This is the window over an underwater vehicle's headlamp: it lets the light out, keeps 1.5 MPa of sea water off the lamp, and gives the 54 mm pod behind it a smooth nose. Depot staff take it off by hand to change the lamp.

Measure from the holder's flange, on which it seats. The holder has an M50 x 1 outside thread from 2 to 9 mm, then a 47.9 mm land that ends at 18 mm. In the land lies a 2 mm O-ring, at 13.5 to 16.2 mm, in a groove with a 44.9 mm floor. The lamp is 35 mm across and reaches 45 mm. It gives 20 W; in air the window may reach 95 °C before the controller has dimmed it.

Moulds must be plain two-part ones without slides or unscrewing cores. Yearly need: 400.

At 95 °C acrylic is close to softening, so the cone is polycarbonate, injection moulded and frosted clear.

It is 81 mm long: an 18 mm collar, then half an ellipse that closes over the lamp with about 3.5 mm to spare at its rim. The wall there is about 3.4 to 3.9 mm. At the seal, hoop stress is 1.5 x 27.5 / 3.5 = 12 MPa, well below the material's yield.

The mould forms only smooth, tapered walls, so the core draws straight out. The M50 x 1 thread and the 48 mm seal bore are turned afterwards, which also gives the bore a true round surface. The O-ring is squeezed from 2 to 1.55 mm. A lead-in between thread and seal bore eases it in. The thread lies outside the seal, with water on both sides, so its thinner wall carries no pressure.

The model, in FreeCAD:

```python
"""Lamp cone."""

from math import radians
import FreeCAD as App
import Part
from FreeCAD import Vector

COLLAR_THREAD = 50
HOLDER_SEAL_R = 24
CONE_R, CONE_COLLAR_L, CONE_L, CONE_WALL = 27.5, 18, 81, 3.5
CONE_RELIEF = (COLLAR_THREAD + 0.4, 8.5, 10.5)
AXIS = (Vector(0, 0, 0), Vector(0, 0, 1), 360)


def half_section(*points):
    """The (radius, z) outline of a turned piece."""
    return Part.Face(Part.makePolygon([Vector(r, 0, z) for r, z in points + points[:1]]))


def groove(r, sizes, beyond=None):
    """From radius r down into a groove, and up again to the same radius or another."""
    floor, start, end = sizes
    return (r, start), (floor / 2, start), (floor / 2, end), (beyond or r, end)


def nose_arc(radius, height):
    """A quarter ellipse above the collar, from the tip down to 3 degrees short of its full radius."""
    centre = Vector(0, 0, CONE_COLLAR_L)
    ellipse = Part.Ellipse(centre + Vector(0, 0, height), centre + Vector(radius, 0, 0), centre)
    return ellipse.toShape(0, radians(87))


def lamp_cone_blank():
    """As moulded, with stock in the collar's bore."""
    inner, nose = CONE_R - CONE_WALL, CONE_L - CONE_COLLAR_L
    outside = nose_arc(CONE_R, nose)
    inside = nose_arc(inner - 0.4, nose - CONE_WALL)
    collar = Part.makePolygon([outside.valueAt(outside.LastParameter), Vector(CONE_R + 0.3, 0, 0),
                               Vector(inner - 0.2, 0, 0), inside.valueAt(inside.LastParameter)])
    tip = Part.makeLine(inside.valueAt(inside.FirstParameter), outside.valueAt(outside.FirstParameter))
    profile = Part.Face(Part.Wire([outside] + collar.Edges + [inside, tip]))
    return profile.revolve(*AXIS)


blank, thread = lamp_cone_blank(), COLLAR_THREAD / 2
bore = half_section((0, 0), (thread, 0), *groove(thread, CONE_RELIEF, HOLDER_SEAL_R + 0.5), (HOLDER_SEAL_R, 12),
                    (HOLDER_SEAL_R, CONE_COLLAR_L + 0.5), (HOLDER_SEAL_R - 1, CONE_COLLAR_L + 2),
                    (0, CONE_COLLAR_L + 2)).revolve(*AXIS)

result = blank.cut(bore)
Part.show(result)
```
